Under the turntable of our steered wheel the cables need a roof against the tyre, and a place to be tied. Use the steering axis and the floor as datum. The turntable's underside is 362 up. Through it goes a slot, 192 along the rolling direction and 64 across, centred on the axis. Three cables of 10, 12 and 14 and one of 4 come down through it and must leave fore and aft. The tyre is 350 in diameter and 150 wide, centred below. Four M5 threads wait in the turntable, 30 fore and aft and 42 to each side of the axis. The cables twist above the slot as the wheel steers by ±100°, so below it they must be held still. Expect water and grit off the tyre. Quantity: 120 a year.

There are only 12 mm between turntable and tyre, so this has to be thin sheet. I use 1.9 mm galvanised steel, laser cut with two shallow bends; it needs no paint.

The middle is flat for 90 mm and is screwed up against the turntable. Fore and aft a wing slopes down at 28°, following the tyre. Flat and wings keep at least 9 mm off the tread. At the slot's end the wing is already 27 mm below the turntable, so the 14 mm cable slips out above it.

The sheet is 100 wide. That covers the slot by 18 on each side and takes in the four screws, which stand 10 beyond the slot's edges. Each wing has two 5.5 mm holes, 52 apart, for cable ties. Tied there, the cables take their twist only above the slot.

The part in FreeCAD (millimetres):

```python
"""Tyre guard. A roof over the tyre, under the turntable's slot; the cables are tied down on its wings.
The origin lies on the steering axis at the turntable's underside, 362 above the floor; y runs fore and aft, and z up."""

import FreeCAD as App
import Part
from FreeCAD import Vector
from math import radians, tan

T2 = 1.9
SHEET_R = 2
CLEAR = {3: 3.4, 4: 4.5, 5: 5.5, 6: 6.6, 8: 9, 10: 11, 12: 13.5, 16: 18, 20: 22}
TYRE_GUARD_W, TYRE_GUARD_FLAT, TYRE_GUARD_REACH, TYRE_GUARD_SLOPE = 100, 45, 125, 28
TYRE_GUARD_SCREWS = [(i * 30, j * 42) for i in (-1, 1) for j in (-1, 1)]
TIE_HOLES = [(-26, 70), (26, 70)]


def holes(points, d, depth, face=App.Placement()):
    """Holes that go down through a sheet from a face, with 1 to spare at both ends."""
    return [Part.makeCylinder(d / 2, depth + 2, Vector(x, y, 1), Vector(0, 0, -1)).transformed(face.toMatrix())
            for x, y in points]


def inset(points, by):
    """An open polyline, moved to its right."""
    normals = [Vector(b[1] - a[1], a[0] - b[0], 0).normalize() for a, b in zip(points, points[1:])]
    mitres = [normals[0], *((m + n) / (1 + m.dot(n)) for m, n in zip(normals, normals[1:])), normals[-1]]
    return [(x + by * m.x, y + by * m.y) for (x, y), m in zip(points, mitres)]


def bent_sheet(points, t, r, width):
    """A bent sheet whose metal lies to the right of the points, which are given in y and z."""
    inner = inset(points, t)
    outline = [Vector(-width / 2, y, z) for y, z in points + inner[::-1]]
    sheet = Part.Face(Part.makePolygon(outline + outline[:1])).extrude(Vector(width, 0, 0))
    for corners, radius in ((points[1:-1], r + t), (inner[1:-1], r)):
        middles = [Vector(0, y, z) for y, z in corners]
        bends = [e for e in sheet.Edges if any(e.CenterOfMass.distanceToPoint(m) < 0.01 for m in middles)]
        sheet = sheet.makeFillet(radius, bends)
    return sheet


TYRE_GUARD_DROP = (TYRE_GUARD_REACH - TYRE_GUARD_FLAT) * tan(radians(TYRE_GUARD_SLOPE))
TYRE_GUARD = [(-TYRE_GUARD_REACH, -TYRE_GUARD_DROP), (-TYRE_GUARD_FLAT, 0), (TYRE_GUARD_FLAT, 0), (TYRE_GUARD_REACH, -TYRE_GUARD_DROP)]
TYRE_GUARD_WINGS = [
    App.Placement(Vector(0, 0, 0), App.Rotation(Vector(0, 0, 1), turn))
    * App.Placement(Vector(0, TYRE_GUARD_FLAT, 0), App.Rotation(Vector(1, 0, 0), -TYRE_GUARD_SLOPE))
    for turn in (180, 0)
]

guard = bent_sheet(TYRE_GUARD, T2, SHEET_R, TYRE_GUARD_W)
cutters = holes([(v, u) for u, v in TYRE_GUARD_SCREWS], CLEAR[5], T2)
for wing in TYRE_GUARD_WINGS:
    cutters += holes(TIE_HOLES, CLEAR[5], T2, wing)

result = guard.cut(cutters)
Part.show(result)
```
